- One half of the water rotor that powers a pool cleaner. It meets the other half at x = 0 and must turn with it as one; that half will be matched to this one.
- x runs outward along the rotor's axis.
- Fixed steel shaft, 6 mm, right through.
- Chamber wall from x = 31.3 to 33.3, with an 18.6 mm hole round the rotor. Leakage there costs power.
- A sprung debris flap, reaching to x = 22.5, stands 38 mm from the axis. The vanes should pass it by about 1 mm. Farther out, to x = 26, its ears and the fixed posts they lean on stand 42 mm from the axis; the chamber's roof stands 43 mm from it.
- Outside the wall the rotor drives a gear of 23 teeth, module 1.25, 25° pressure angle, 20.6 mm away, between x = 35.1 and 46.1. A fixed boss stands at x = 47.5.
- Water jet of 3.3 m/s on one side; 0.055 N m at 375 rpm, 0.1 N m stalled.
- Sandy, chlorinated water, no grease.
- 20,000 a year.

A rotor with a disc at each end would trap the mould between its vanes. Split at mid width, each half draws straight along the shaft, so it can be injection moulded in one shot with disc, hub and pinion.

Acetal runs on the wet steel shaft without grease. The bore is 6.25 mm, loose enough for fine sand, and its land lies under the pinion, where the tooth load acts.

Five curved vanes turn their hollow side to the jet and reach a radius of about 37 mm. The end disc, 82 mm across, stands at x = 23.5, just beyond the flap's edge, and closes the vanes' ends.

A round 18 mm hub fills the hole in the wall with 0.3 to 0.4 mm of play. The pinion stands outside it and has 10 teeth, as the centre distance asks. Stalled, its teeth carry 0.1 / 0.00625 = 16 N.

Five pegs of 4.06 mm between the vanes press into 4 mm holes in the other half, so no screws are needed.

CAD program (CadQuery, mm):

```python
"""Rotor drive half. It meets the other half at z = 0 and is drawn toward -z: the brief's x is -z here. The pegs point to +z."""

from math import acos, copysign, cos, degrees, pi, radians, sin, tan
import cadquery as cq

WALL = 2.5
DRAFT = 0.7
TOOTH_DRAFT = 0.55
MODULE, PRESSURE_ANGLE, BACKLASH = 1.25, 25, 0.2
DRIVE_TEETH = 10
GEAR_BORE = 6.25
LEAD_IN = 0.5
ROTOR_D, ROTOR_HALF, VANE_HALF, DRUM_R, VANES = 82, 29.5, 23.5, 16.5, 5
PEG_D, PEG_L, PEG_PRESS = 4, 7, 0.06
VANE = [(15, 1.2), (26, -3.8, 15), (36.2, 0.7), (36.8, -0.7), (27, -6.8, 18), (15, -2)]  # its hollow side meets the jet
ROTOR_END, ROTOR_HUB, HUB_END, HUB_FLOOR = -47.1, 18, 33.8, 32.2


def slope(length, draft=DRAFT):
    return abs(length) * tan(radians(draft))


def polar(radius, angle):
    return radius * cos(radians(angle)), radius * sin(radians(angle))


def round_trip(corners):
    return zip([corners[-1], *corners], corners, [*corners[1:], corners[0]])


def outline(corners, z):
    """A wire through the corners at height z, rounded where they have a radius; the first corner is sharp."""
    path = cq.Workplane(origin=(0, 0, z)).moveTo(*corners[0])
    for before, here, after in list(round_trip(corners))[1:]:
        p = cq.Vector(*here[:2])
        if len(here) < 3:
            path = path.lineTo(p.x, p.y)
            continue
        a, b, r = (cq.Vector(*before[:2]) - p).normalized(), (cq.Vector(*after[:2]) - p).normalized(), here[2]
        half = acos(a.dot(b)) / 2
        start, end = p + a * (r / tan(half)), p + b * (r / tan(half))
        middle = p + (a + b).normalized() * (r / sin(half) - r)
        path = path.lineTo(start.x, start.y).threePointArc((middle.x, middle.y), (end.x, end.y))
    return path.close().val()


def inset(corners, by):
    """The outline that lies so far inside another."""
    hand = copysign(1, sum(a[0] * b[1] - b[0] * a[1] for _, a, b in round_trip(corners)))
    moved = []
    for before, here, after in round_trip(corners):
        p = cq.Vector(*here[:2])
        a, b = (p - cq.Vector(*before[:2])).normalized(), (cq.Vector(*after[:2]) - p).normalized()
        p += cq.Vector(-a.y - b.y, a.x + b.x) * (hand * by / (1 + a.dot(b)))
        moved.append((p.x, p.y, *(r - by * hand * copysign(1, a.cross(b).z) for r in here[2:])))
    return moved


def turned(corners):
    """An outline (radius, height) revolved about z."""
    return cq.Workplane("XZ").polyline(corners).close().revolve(360, (0, 0, 0), (0, 1, 0))


def peg(d, start, end, draft):
    """A round pin along z, of that diameter at its start."""
    return turned([(0, start), (d / 2, start), (d / 2 - slope(end - start, draft), end), (0, end)])


def gear_outline(count, z, thin=0.0):
    """Involute teeth, the first on the x axis, thinned all round."""
    angle, pitch_r = radians(PRESSURE_ANGLE), MODULE * count / 2
    base = pitch_r * cos(angle)
    tip, root = pitch_r + MODULE - thin, pitch_r - MODULE * 1.2 - thin
    width = pi * MODULE / 2 - BACKLASH / 2 - 2 * thin / cos(angle)
    foot = base + 0.02

    def flank(r, middle, side):
        roll = acos(base / max(r, foot))
        return polar(r, middle + side * degrees(width / 2 / pitch_r + tan(angle) - angle - tan(roll) + roll))

    path = cq.Workplane(origin=(0, 0, z)).moveTo(*flank(root, 0, -1))
    for k in range(count):
        middle, following = 360 * k / count, 360 * (k + 1) / count
        rise, fall = ([flank(r, middle, side) for r in (foot, (foot + tip) / 2, tip)] for side in (-1, 1))
        path = (
            path.lineTo(*rise[0])
            .threePointArc(rise[1], rise[2])
            .lineTo(*fall[2])
            .threePointArc(fall[1], fall[0])
            .lineTo(*flank(root, middle, 1))
            .lineTo(*flank(root, following, -1))
        )
    return path.close().val()


def gear(count, start, end, thin, draft):
    """A spur gear along z; its teeth thin out toward the end."""
    wires = [gear_outline(count, start, thin), gear_outline(count, end, thin + slope(end - start, draft))]
    return cq.Workplane(obj=cq.Solid.makeLoft(wires, True))


def copies(places, body):
    """The body at each of the places on the stack."""
    shape = body.val()
    return places.eachpoint(lambda loc: shape.moved(loc))


PEGS_AT = cq.Workplane().pushPoints([polar(DRUM_R - 2, 360 * (k + 0.5) / VANES) for k in range(VANES)])  # between the vanes
VANES_AT = cq.Workplane().polarArray(0, 0, 360, VANES)

disc, end, rim = -VANE_HALF, ROTOR_END, ROTOR_D / 2
back, hub, bore, pin = disc - WALL, ROTOR_HUB / 2, GEAR_BORE / 2, (PEG_D + PEG_PRESS) / 2
waist = (end - HUB_FLOOR) / 2

half = turned([(0, disc), (rim, disc), (rim - 0.1, -ROTOR_HALF), (rim - WALL + 0.1, -ROTOR_HALF), (rim - WALL, back), (0, back)])
half = half.union(peg(ROTOR_HUB, back, -HUB_END, TOOTH_DRAFT))
half = half.union(gear(DRIVE_TEETH, -HUB_END, end, -0.06, TOOTH_DRAFT))
half = half.union(peg(2 * DRUM_R - 0.6, 0, disc, -DRAFT).cut(peg(2 * DRUM_R - 4.4, 0, disc, DRAFT)))
half = half.union(peg(ROTOR_HUB - 1.2, 0, disc, -DRAFT))

vane = cq.Solid.makeLoft([outline(VANE, 0), outline(inset(VANE, -slope(disc, TOOTH_DRAFT)), disc)], True)
half = half.union(copies(VANES_AT, cq.Workplane(obj=vane)))

rib_start, rib_end = hub - 1.5, DRUM_R - 2
rib = (
    cq.Workplane(origin=((rib_start + rib_end) / 2, 0, 0))
    .rect(rib_end - rib_start, 1.4)
    .workplane(offset=disc)
    .rect(rib_end - rib_start + 2 * slope(disc), 1.4 + 2 * slope(disc))
    .loft(ruled=True)
)
half = half.union(copies(VANES_AT, rib))

half = half.union(copies(PEGS_AT, peg(PEG_D + 3.2, 0, disc, -DRAFT)))
half = half.cut(copies(PEGS_AT, peg(PEG_D + 1.4, back, -2, DRAFT)))

hollow = [(hub - 2.2, 0), (hub - 2.6, -(HUB_FLOOR - 1.4)), (bore + 0.08, -HUB_FLOOR), (bore, waist), (bore + 0.08, end)]
half = half.cut(turned([(0, 0), *hollow, (0, end)]))

half = half.union(copies(PEGS_AT, turned([(0, 0), (pin, 0), (pin, PEG_L - 0.8), (pin - LEAD_IN, PEG_L), (0, PEG_L)])))

result = half
```
